Rain must stay out of three service openings in a drone's nylon wall, and this is the seal for them. Each aircraft has three, so 120 a year.

All sizes are centred on the opening, which is 60 x 30 mm with R4 corners. Round it the wall has a recess 66.4 x 36.4 mm, corners R7, 1.4 mm deep. A flat cover closes onto the wall's face, drawn down by four M3 screws at ±36 and ±15.5 mm. A rim on the cover's back, 59.4 x 29.4 mm, passes through the opening. The cover is thin plastic and must not bow between its screws. It comes off for service, and the seal should then stay usable.

A thin plastic cover can't press hard, so the seal has to be soft. I use soft closed-cell EPDM foam, 2 mm thick in a recess of 1.4 mm; open cells squeezed this little would let the rain through. The cover comes to rest on the wall itself and squeezes the foam by 30%, however hard the screws are turned.

The ring is 3 mm wide: 66 x 36 mm outside with R7 corners, 60 x 30 mm inside with R4. That leaves 0.2 mm a side in the recess, enough to lay it in without stretching. The recess centres the ring but can't stop it from dropping out of the upright wall when the cover is off, so the foam needs an adhesive back, stuck to the recess's floor. The inner edge follows the opening and stays 0.3 mm clear of the cover's rim.

It is a flat outline with no other features, cut from sheet without a die.

CAD program (build123d, mm):

```python
"""Bay gasket."""

from build123d import *

GASKET_T = 2
GASKET_W = 3
BAY_OPENING = (60, 30)
BAY_R = 4


def rounded_block(place, w, h, r, depth, mode=Mode.ADD):
    """A rounded rectangle extruded along the place's z."""
    with BuildSketch(Plane(place)) as outline:
        RectangleRounded(w, h, r)
    extrude(outline.sketch, amount=depth, mode=mode)


with BuildPart() as gasket:
    rounded_block(Pos(), *[size + 2 * GASKET_W for size in BAY_OPENING], BAY_R + GASKET_W, GASKET_T)
    rounded_block(Pos(), *BAY_OPENING, BAY_R, GASKET_T, Mode.SUBTRACT)

result = gasket.part
```
